- Carries the thumb's push down through a pipette's handle to the arm that throws off the tip. Stroke 11.5 mm, with spring return.
- Heights count from the spring's seat on the body.
- Guides: 4.2 to 4.3 mm bores, in the body from −3.8 to 0 and in a frame plate from 33.5 to 35.8 mm.
- Top: a plastic pusher grips it from 76 to 82 mm in a 3.96 mm bore.
- Upper stop: an E-clip, DIN 6799 size 3.2 and 0.6 mm thick, rests under the plate. A washer and a spring of 4.8 mm bore press it up with 3.5 to 5.3 N.
- Foot: the arm's coupling, 3.9 mm thick, lies between −8 and −4.1 mm. It has a 2.9 mm seat behind a 2.5 mm throat, and users pull it off sideways by hand.
- Worst load: 45 N, 20 mm off the axis.
- Steam at 121 °C, ethanol; 20,000 yearly.

Two guides, a clip and a detachable coupling all act on one thin, straight part, so I turn it from hard-drawn stainless 303 bar. The bar's drawn 4 mm surface is already smooth enough to slide, and only the ends and grooves are cut.

- **Clip groove:** 3.2 mm across and 0.7 mm wide for the 0.6 mm clip. It is the weak point next to the upper guide. If the rod takes the whole offset push, 45 N × 20 mm / 3.22 mm³ = 280 MPa. I therefore ask for bar with a yield of at least 500 MPa.
- **Waist:** 2.8 mm across and 4 mm long, so the 2.5 mm throat snaps over it sideways. The shoulder above pushes the coupling down, and the 2.4 mm foot below lifts it again. The waist starts just under the body, so the guide always runs on the full diameter.
- **Top:** the last 6 mm are knurled to hold in the pusher. Both ends are chamfered 0.4 mm to enter their bores.

The part in CadQuery (millimetres):

```python
"""Ejector rod, drawn upward from its lower end, which lies 10.5 mm below the spring's seat.

The constants in _Z count from the handle's foot, 4 mm below that seat.
"""

import cadquery as cq

FRAME_Z = 37.5
LARGE_CLIP = (3.2, 7)
CLIP_T = 0.6
CLIP_GROOVE = 0.7
EJECT_D = 4
EJECT_Z = -6.5
EJECT_L = 92.5
WAIST_D = 2.8
WAIST_L = 4
STOP_RING_Z = FRAME_Z - CLIP_T
COUPLING_Z = -4
COUPLING_H = 3.9


def clip_groove(diameter, z, width=CLIP_GROOVE):
    return (
        cq.Workplane("XZ")
        .moveTo(diameter / 2, z)
        .rect(2, width, centered=False)
        .revolve(360, (0, 0), (0, 1))
    )


result = (
    cq.Workplane("XY")
    .circle(EJECT_D / 2)
    .extrude(EJECT_L)  # knurled in the pusher
    .edges("%CIRCLE")
    .chamfer(0.4)
    .cut(clip_groove(LARGE_CLIP[0], STOP_RING_Z - EJECT_Z - 0.05))
    .cut(clip_groove(WAIST_D, COUPLING_Z + COUPLING_H - WAIST_L - EJECT_Z, WAIST_L))
)
```
